On a small bottle boat, a plywood deck 20 mm wide crosses two wooden sticks, each 17 mm wide, at right angles. This part joins deck to stick at each crossing. Pupils fit it by hand, with no tools and no waiting. The sticks are laid by eye and can be 2° out of parallel, seen from the end of the boat. The deck carries the batteries and motor. If the boat is held on its side, the worse of the two crossings takes 0.7 N sideways, acting 14 mm above the stick. A thumb snapping in a battery can also press down on one crossing for a moment with 10 N, 8 mm to one side of the deck's middle. The gap between stick and deck is free up to 5 mm. Expect splashes. Make 40,000 a year.

Both faces are flat wood, so double-sided foam tape grips as soon as it is pressed, with no waiting. Its full strength takes a day or more to build.

The pad is 10 mm across the deck and 15 mm along it. That keeps it 1 mm inside the stick's edges and 5 mm inside the deck's, so a pad stuck on slightly crooked leaves no sticky edge showing.

Thickness is there for the sticks' twist. At 2° the gap varies by 10 × tan 2° = 0.35 mm across the pad, or about 6% either way on 3 mm of foam. A 1 mm tape would have to give 17% and could peel at one side.

The thumb puts 10 × 8 = 80 N·mm on a section modulus of 15 × 10² / 6 = 250 mm³. Less its direct pressure, that pulls one edge at 0.25 MPa, which needs a test on freshly pressed pads, as pupils will snap the batteries in straight away. Held on its side, the boat gives 0.04 MPa.

A steel-rule die cuts the rectangle with 1 mm corners.

CAD program (CadQuery, mm):

```python
"""Deck pad."""

import cadquery as cq

DECK_PAD = (10, 15, 3)
PAD_R = 1


def rounded_plate(width, length, thickness, radius):
    return (
        cq.Workplane("XY")
        .box(width, length, thickness, centered=(True, True, False))
        .edges("|Z")
        .fillet(radius)
    )


result = rounded_plate(*DECK_PAD, PAD_R)
```
